In a bag packer, one of two film-pulling wheels sits in a block that swings a few degrees to let film in. This part is the block's pivot.

- It stands square on a steel plate 6 mm thick with a reamed 10 mm hole. Measure from the plate's back face.
- A cover sheet lies against the plate's front face, so nothing may stand out there.
- The block begins 1 mm behind the plate and ends at 41 mm. It has a plain bush of 12 mm bore, 10 mm long, at each end.
- The block must stay on the pivot and turn freely, with about 0.2 mm of end play.
- The block swings 2.7° each time film is threaded.
- Loads: up to 125 N across the pivot, and a bending moment of 4.3 N m at the plate.
- Dry, indoors; 500 a year.

The pin hangs from one end, so bending at the plate decides. In the 10 mm seat, 4300 N mm / 98 mm³ gives 44 N/mm², which is little for quenched and tempered 42CrMo4. I turn it from bar and grind the journal, as the bushes run on it.

The seat is 10.04 mm for a press fit and exactly 6 mm long, so it ends flush with the plate's front. A 20 mm collar, 1 mm thick, squares the pin against the plate and also sets the block's 1 mm distance. The journal is 11.95 mm, 0.05 mm under the bushes, and runs 0.2 mm past the block. There a 9 mm groove takes an E-clip, and a short end behind it backs the clip.

The part in OpenSCAD (millimetres):

```openscad
// Swing pin. z runs from the plate toward the block, and z = 0 is the front of the 1.2 mm cover sheet:
// the plate's back face, from which the brief measures, lies at z = 7.2.

$fn = 96;

PRESS = 0.04;  // on a shaft's diameter
PLAY = 0.05;
END_PLAY = 0.2;
SHEET = 1.2;
INNER_T = 6;
INNER_BACK = SHEET + INNER_T;
BLOCK_Y = INNER_BACK + 1;
BLOCK_L = 40;
BLOCK_BACK = BLOCK_Y + BLOCK_L;

// E-clip groove of the 12 mm journal
GROOVE_D = 9;
GROOVE_W = 1.15;

// A shaft along z from z0, through steps of [diameter, end], chamfered at both ends.
module stepped(z0, steps, lead = 0.5) {
    starts = concat([z0], [for (s = steps) s[1]]);
    flank = [
        for (i = [0 : len(steps) - 1], z = [starts[i], steps[i][1]])
            [steps[i][0] / 2, z]
    ];
    last = len(flank) - 1;
    r0 = flank[0][0];
    r1 = flank[last][0];
    z1 = flank[last][1];

    rotate_extrude()
        polygon(concat(
            [[0, z0], [r0 - lead, z0], [r0, z0 + lead]],
            [for (i = [1 : last - 1]) flank[i]],
            [[r1, z1 - lead], [r1 - lead, z1], [0, z1]]
        ));
}

// Steps of a pin whose load ends at z: its running face, the groove of the E-clip, and the end.
function journal(d, z) = [
    [d - PLAY, z + END_PLAY],
    [GROOVE_D, z + END_PLAY + GROOVE_W],
    [d - PLAY, z + 4]
];

stepped(SHEET, concat(
    [[10 + PRESS, INNER_BACK], [20, BLOCK_Y]],
    journal(12, BLOCK_BACK)
));
```
